The body of a rover hangs on two bogie pivots, one in each side of its welded aluminium frame, and this part holds a pivot; two are needed a year. The pivot's axis is the datum. A bearing cartridge with a 123.9 mm barrel and a 170 mm flange enters from outside, held by eight M8 screws on a 146 mm circle. The frame's lower rail has its top face 250 mm below, the upper rail its underside 220 mm above, and a post stands 370 mm behind. Two 8 mm bulkheads, 200 mm high and level with the pivot, are welded between this part's inner face and its twin's, 85 mm in front of the pivot and behind it; so is a 30 mm square cross tube, its middle 85 mm in front and 169 mm down. Deck bolts come through the upper rail 397 mm in front and 158, 205 and 335 mm behind. Two 50 mm square stop beams pass through, 310.5 mm in front and behind and 126 mm up, turned 12°, undersides rising away from the pivot. A buffer can push a beam's end up with 12 kN, 44 mm outside this part; its other support is 365 mm inboard. Service is at −40 °C.

Pivot and stop loads both end in this part, so one 15 mm plate of 6061 takes them straight to the rails. The wheels stand far outside it, and the bulkheads take the tilting moment that this puts on the pivot. It is laser-cut with the 124 mm bore left 4 mm small, welded in, and only then are the cartridge's bore and seat routed and its screw holes tapped from outside, since welding would pull them out of true.

The middle is 200 mm wide and joins both rails. Two arms reach 370 mm out to the stop beams, which sit in 50.4 mm square holes and are welded there. An 84 mm wide upright on each arm bears on the upper rail between the deck's bolts.

Because the buffer pushes outside the plate, the beam levers about 13.7 kN into it. An arm 115 mm high at its root would see 87 MPa from that alone, and the upright relieves it.

The seat is 172 mm across and 1 mm deep, just enough to clean up the face. Two 120 × 80 mm windows save weight above and below the pivot.

The model, in FreeCAD:

```python
"""Side plate."""

import math
import FreeCAD as App
import Part
from FreeCAD import Vector

PIVOT_Z, BOGIE_PITCH = 750, 12
BUFFER_Y = 330
BUFFER_H = 25
BLOCK_Z = 729
BLOCK_T = 20
STRIKE_T = 10
STOP_TUBE = (50, 5)
BUFFER_TOP = BLOCK_Z + BLOCK_T + BUFFER_H
TUBE = 30
FRAME_X = 190
FRAME_LOW = 485
FRAME_TOP = 985
SIDE_T, SIDE_W, CARTRIDGE_D, CARTRIDGE_PCD, CARTRIDGE_FLANGE = 15, 200, 124, 146, 170
CARTRIDGE_SEAT = FRAME_X - 1  # cut on the welded frame, from outside
GENERATOR_Y = 385


def outline(corners, r=0):
    """A flat face through the corners (x, y) or (x, y, radius)."""
    points = [Vector(c[0], c[1], 0) for c in corners]
    edges = []
    last = points[-1]
    if len(corners[-1]) > 2 or r:
        # start on the straight side, clear of the last corner's rounding
        last = (points[-1] + points[0]) * 0.5
    first = last
    for i, c in enumerate(corners):
        p = points[i]
        radius = c[2] if len(c) > 2 else r
        if radius:
            a = (points[i - 1] - p).normalize()
            b = (points[(i + 1) % len(points)] - p).normalize()
            half_angle = a.getAngle(b) / 2
            reach = radius / math.tan(half_angle)
            middle = p + (a + b).normalize() * (radius / math.sin(half_angle) - radius)
            start, end = p + a * reach, p + b * reach
            edges.append(Part.LineSegment(last, start).toShape())
            edges.append(Part.Arc(start, middle, end).toShape())
            last = end
        else:
            edges.append(Part.LineSegment(last, p).toShape())
            last = p
    if last.distanceToPoint(first) > 1e-6:
        edges.append(Part.LineSegment(last, first).toShape())
    return Part.Face(Part.Wire(edges)).removeSplitter()


def rounded_rectangle(width, height, radius):
    """A flat face centred on the origin."""
    x, y = width / 2, height / 2
    return outline([(-x, -y), (x, -y), (x, y), (-x, y)], radius)


def strike_place(end):
    """Where a buffer's top meets the body at that end of the bogie's travel, on the centre line."""
    pivot = App.Placement(Vector(0, 0, PIVOT_Z), App.Rotation(Vector(1, 0, 0), end * BOGIE_PITCH))
    return pivot * App.Placement(Vector(0, end * BUFFER_Y, BUFFER_TOP - PIVOT_Z), App.Rotation())


def make_side_plate():
    """Its arms carry the stop beams, and bear on the top rail between the deck's bolts.

    X runs along the rover from the pivot, Y up from the ground, with the pivot at PIVOT_Z, and Z outward.
    """
    low, high, arm = FRAME_LOW + TUBE / 2, FRAME_TOP - TUBE / 2, GENERATOR_Y - TUBE / 2
    half = [(SIDE_W / 2, low), (SIDE_W / 2, 790, 25), (arm, 838), (arm, 922), (312, 922, 10), (312, high), (228, high), (228, 905, 15), (SIDE_W / 2, 905, 15), (SIDE_W / 2, high)]
    through = Vector(0, 0, SIDE_T)
    plate = outline(half + [(-c[0], *c[1:]) for c in half[::-1]]).extrude(through)

    cuts = [Part.makeCylinder(CARTRIDGE_D / 2, SIDE_T, Vector(0, PIVOT_Z, 0))]
    for y in (570, 905):
        cuts.append(rounded_rectangle(120, 80, 20).extrude(through).translated(Vector(0, y, 0)))
    for end in (1, -1):
        place = strike_place(end).multVec(Vector(0, 0, STRIKE_T + STOP_TUBE[0] / 2))
        hole = rounded_rectangle(STOP_TUBE[0] + 0.4, STOP_TUBE[0] + 0.4, STOP_TUBE[1]).extrude(through)
        hole.rotate(Vector(0, 0, 0), Vector(0, 0, 1), end * BOGIE_PITCH)
        hole.translate(Vector(place.y, place.z, 0))
        cuts.append(hole)
    plate = plate.cut(cuts)

    seat = FRAME_X - CARTRIDGE_SEAT
    plate = plate.cut(Part.makeCylinder(CARTRIDGE_FLANGE / 2 + 1, seat, Vector(0, PIVOT_Z, SIDE_T - seat)))
    holes = []
    for i in range(8):
        angle = math.radians(i * 45)
        x, y = CARTRIDGE_PCD / 2 * math.cos(angle), CARTRIDGE_PCD / 2 * math.sin(angle)
        holes.append(Part.makeCylinder(8 / 2, SIDE_T, Vector(x, PIVOT_Z + y, 0)))
    return plate.cut(holes).removeSplitter()


result = make_side_plate()
Part.show(result)
```
